At each joint of an inflated arm a lace holds the tube's length on two opposite lines. This part is sewn to the skin and keeps the lace on its line, from the joint's axis outward. A second one runs from the same point the other way.

- The axis stands square to the skin at that point. The two parts swing toward each other in the plane of the skin, by up to 90 degrees either way, and must not overlap.
- The skin has a radius of 74.5 mm.
- The lace is 2.5 mm thick, carries up to 2,030 N, and passes over and under the part through bought eyelets with a 4.5 mm barrel and a 7 mm flange.
- Under the part the lace carries spacer tubes of 4 mm diameter.
- The ring that anchors the lace begins 93 mm from the axis.
- 400 a year.

The lace carries the thrust; this part has to steer it and stay flexible. Woven webbing can do that and can be sewn, but it has to be heavy. At a quarter turn the lace turns by 45 degrees at the first eyelet of each part and pulls it sideways with 2 x 2,030 x sin 22.5° = 1,550 N, while 0.5 mm cloth of 160 N/mm holds about 4.5 x 160 = 720 N at the barrel. So the webbing is 1.5 mm thick, of 600 N/mm across as well as along, which gives 4.5 x 600 = 2,700 N there. Common webbing is much weaker across, where this pull comes. A sample, sewn down by its hems, must still be pulled sideways at its first eyelet, since a weave can part before its threads break, and the hems begin only 11 mm from the axis, beyond the middle of that eyelet.

The designer who chooses the eyelets is asked for 2 mm between their flanges: 1.5 mm for the webbing and 0.5 mm for its arch under a flange of 7 mm.

The end at the axis is a point with edges at 45 degrees. At a quarter turn the two points close edge to edge, where square ends would run over each other.

For the spacer tubes the webbing is arched, with an inner radius of 13 mm over 91 degrees. That leaves 4 mm under the crown, and both sides come down on the curved skin, about 22 mm apart. An arch that simply ran on to the skin would meet it at about 43 degrees, with nothing flat to sew through. So each edge is turned outward into a flat hem 5 mm wide, which slopes by 10 degrees to lie on the skin, and the 45-degree ends run on across the hems.

At 90 mm long it stops 3 mm short of the anchor ring. Five holes of 4.6 mm fit the eyelet barrels. They are 18 mm apart and the first is 9 mm from the point, where the eyelet's flange still lies wholly on the webbing.

It is cut flat with its holes, then arched over a rod, and its hems are folded outward.

CAD program (build123d, mm):

```python
"""Gathering strip. Each strip is two halves whose points meet on the joint's axis"""

from build123d import *

STRIP_T = 1.5  # webbing of 600 N/mm, across as well as along
PLY_GAP = 0.05
STRIP_L, STRIP_R, STRIP_ARC = 90, 13, 91  # half a strip, arched into a tunnel
STRIP_CROWN = 4  # underside of the arch over the skin
HEM_W, HEM_BEND, HEM_SLOPE = 5, 1.5, 10  # the sewn edges; they slope to lie on the curved skin
EYELETS, EYELET_PITCH = 5, 18  # in half a strip
EYELET_HOLE = 4.6
EYELET_AT = [EYELET_PITCH * (k + 0.5) for k in range(EYELETS)]

side = STRIP_R + HEM_W  # beyond the hems, so that the 45-degree ends run on across them
with BuildPart() as part:
    with BuildSketch(Plane.XZ):
        with BuildLine():
            arch = JernArc((0, STRIP_CROWN + STRIP_T / 2), (1, 0), STRIP_R + STRIP_T / 2, -STRIP_ARC / 2)
            foot = JernArc(arch @ 1, arch % 1, HEM_BEND + STRIP_T / 2, STRIP_ARC / 2 - HEM_SLOPE)
            Line(foot @ 1, foot @ 1 + foot % 1 * HEM_W)
        trace(line_width=STRIP_T)
        mirror(about=Plane.YZ)
    extrude(amount=STRIP_L, both=True)
    with BuildSketch():
        Polygon((0, PLY_GAP), (side, side + PLY_GAP), (side, STRIP_L), (-side, STRIP_L), (-side, side + PLY_GAP), align=None)
        with Locations(*[(0, y) for y in EYELET_AT]):
            Circle(EYELET_HOLE / 2, mode=Mode.SUBTRACT)
    extrude(amount=STRIP_R, both=True, mode=Mode.INTERSECT)

result = part.part
```
